The part closes the top of an outrunner motor's rotor and drives the propeller. Heights in mm above the motor's mounting face.

- A steel shaft, 5.03 across, is pressed in from below until its collar stops at 26.
- A steel ring, 33.84 inside and 37 outside, is glued on; its upper end lies at 24.8.
- Fourteen magnets, 5.8 wide and 1.1 thick, are glued inside the ring with their tops at 22.5. They must be evenly spaced.
- The stator is 31 across, with a 0.3 air gap to the magnets. Its windings reach 24.3, within 14.8 of the axis.
- A nylon propeller is clamped at height 30 on a face 14 across.
- 0.69 N m at the peak; up to 20,000 rpm.
- The windings need cooling air.
- 4,000 a year.

With a 0.3 mm air gap, run-out decides the process. The part is turned from 7075-T6 bar, and the shaft bore, the dish and the 33.8 mm spigot for the ring are cut in one holding, so they share an axis.

The magnets are spaced by the part itself. At the spigot's lower end, a comb 2 mm high has fourteen gaps of 5.9 mm, and each magnet slides into one.

The top is a shallow cone, about 3.4 mm thick near the hub and 2 mm near the rim. Six slots and six three-cornered windows are milled through it for air, which leaves twelve spokes. The slots run out through the rim as notches, and the windows have bevelled edges. The underside clears the windings by 0.9 mm above and 1 mm at the side, and by at least 0.6 mm at the dish's bevelled corner.

Twelve radial grooves, 0.4 mm deep, cross the 14 mm seat. The nylon beds into them, so torque does not rest on friction alone.

CAD program (FreeCAD, mm):

```python
"""Rotor bell."""

import math
import FreeCAD as App
import Part
from FreeCAD import Vector

BELL_D, SEAT_H, SEAT_D, LEAD_IN = 37, 30, 14, 0.3
STATOR_D = 31
STATOR_H = 15
STATOR_Z = 7.5
POLES, MAGNET_T, MAGNET_W, AIR_GAP, GLUE_GAP = 14, 1.1, 5.8, 0.3, 0.02
MAGNET_TOP, COMB_H, COMB_GAP = STATOR_Z + STATOR_H, 2, MAGNET_W + 0.1  # a comb of teeth on the bell spaces the magnets
RING_ID = STATOR_D + 2 * (AIR_GAP + MAGNET_T + GLUE_GAP)
RING_TOP = 24.8
SHAFT_D = 5
DISH_Z, DISH_RIM_Z, SPIGOT_Z = 26, 24.2, MAGNET_TOP - COMB_H
SPOKES, VENT_SLOT = 6, (8.3, 15.6, 2.4)  # from, to, width
VENT_WINDOW, VENT_R = [(7.6, 0), (15, -5), (15, 5)], 1.1
VENT_BEVEL, NOTCH_Z = 0.5, RING_TOP + 1.2  # the windows' edges are bevelled, and each slot runs out as a notch in the rim
CROWN = ((BELL_D / 2 - 2.7, RING_TOP + 2.2), (SEAT_D / 2 + 0.7, SEAT_H - 0.7))  # the cone that the vents lie in
SERRATIONS, SERRATION_H = 12, 0.4  # the propeller beds into them


def contour(corners, radius, grow=0):
    """A wire through corners (x, y), each of them rounded, then offset outwards by grow."""
    points, arcs = [Vector(x, y, 0) for x, y in corners], []
    for k, p in enumerate(points):
        back, on = (points[k - 1] - p).normalize(), (points[(k + 1) % len(points)] - p).normalize()
        half = back.getAngle(on) / 2
        middle = (back + on).normalize()
        centre = p + middle * (radius / math.sin(half))
        arc = (p + back * (radius / math.tan(half)), centre - middle * radius, p + on * (radius / math.tan(half)))
        arcs.append([centre + (q - centre) * (1 + grow / radius) for q in arc])
    edges = []
    for before, arc in zip(arcs[-1:] + arcs, arcs):
        edges.append(Part.LineSegment(before[2], arc[0]).toShape())
        edges.append(Part.Arc(*arc).toShape())
    return Part.Wire(edges)


def turned(profile):
    """A solid of revolution about z from corners (radius, height)."""
    points = [Vector(r, 0, z) for r, z in profile]
    face = Part.Face(Part.makePolygon(points + points[:1]))
    return face.revolve(Vector(0, 0, 0), Vector(0, 0, 1), 360)


def polar(shape, count, start=0):
    """Copies of a shape, evenly spaced about z."""
    return [shape.rotated(Vector(0, 0, 0), Vector(0, 0, 1), start + 360 * k / count) for k in range(count)]


def bell_profile():
    """The bell's top and underside, each from the rim to the shaft."""
    rim, spigot, comb, seat, bore = BELL_D / 2, RING_ID / 2 - GLUE_GAP, STATOR_D / 2 + AIR_GAP, SEAT_D / 2, SHAFT_D / 2
    top = [(rim, RING_TOP), (rim, RING_TOP + 0.5), (rim - 0.7, NOTCH_Z), *CROWN, (seat, SEAT_H), (bore, SEAT_H)]
    under = [(spigot, RING_TOP), (spigot, SPIGOT_Z + LEAD_IN), (spigot - LEAD_IN, SPIGOT_Z), (comb, SPIGOT_Z), (comb, DISH_RIM_Z), (comb - 1, DISH_RIM_Z + 1), (seat, DISH_Z), (bore + LEAD_IN, DISH_Z), (bore, DISH_Z + LEAD_IN)]
    return top, under


def bell_vents():
    start, end, width = VENT_SLOT
    r = width / 2
    a, b = start + r, end - r
    slot = Part.Wire([
        Part.LineSegment(Vector(a, -r, 0), Vector(b, -r, 0)).toShape(),
        Part.Arc(Vector(b, -r, 0), Vector(end, 0, 0), Vector(b, r, 0)).toShape(),
        Part.LineSegment(Vector(b, r, 0), Vector(a, r, 0)).toShape(),
        Part.Arc(Vector(a, r, 0), Vector(start, 0, 0), Vector(a, -r, 0)).toShape(),
    ])
    window = contour(VENT_WINDOW, VENT_R)
    return polar(Part.Face(slot), SPOKES) + polar(Part.Face(window), SPOKES, 180 / SPOKES)


def bevel_height(u):
    """Where a window's bevel begins, at the distance u along the window's middle."""
    (r0, z0), (r1, z1) = CROWN
    return z0 + (z1 - z0) * (u - r0) / (r1 - r0) - VENT_BEVEL


def window_bevel():
    sections = []
    slope = bevel_height(1) - bevel_height(0)
    for rise in (0, 2 * VENT_BEVEL):
        outline = contour(VENT_WINDOW, VENT_R, rise)
        tilt = App.Matrix(1, 0, 0, 0, 0, 1, 0, 0, slope, 0, 1, bevel_height(0) + rise, 0, 0, 0, 1)
        sections.append(outline.transformGeometry(tilt))
    return Part.makeLoft(sections, True, True)


top, under = bell_profile()
bell = turned(top + under[::-1])
bell = bell.cut(polar(window_bevel(), SPOKES, 180 / SPOKES))
bell = bell.cut([vent.extrude(Vector(0, 0, SEAT_H)) for vent in bell_vents()])

notch_l = BELL_D - 2 * VENT_SLOT[1]
notch = Part.makeBox(notch_l, VENT_SLOT[2], SEAT_H - NOTCH_Z, Vector(VENT_SLOT[1] - notch_l / 2, -VENT_SLOT[2] / 2, NOTCH_Z))
bell = bell.cut(polar(notch, SPOKES))

gap = Part.makeBox(4 * MAGNET_T, COMB_GAP, COMB_H, Vector(RING_ID / 2 - 2 * MAGNET_T, -COMB_GAP / 2, MAGNET_TOP - COMB_H))
bell = bell.cut(polar(gap, POLES))

groove = Part.Face(Part.makePolygon([
    Vector(-SEAT_D, 0, SEAT_H - SERRATION_H),
    Vector(-SEAT_D, SERRATION_H, SEAT_H),
    Vector(-SEAT_D, -SERRATION_H, SEAT_H),
    Vector(-SEAT_D, 0, SEAT_H - SERRATION_H),
])).extrude(Vector(2 * SEAT_D, 0, 0))
for k in range(SERRATIONS // 2):
    bell = bell.cut(groove.rotated(Vector(0, 0, 0), Vector(0, 0, 1), 360 * k / SERRATIONS))

result = bell.removeSplitter()
Part.show(result)
```
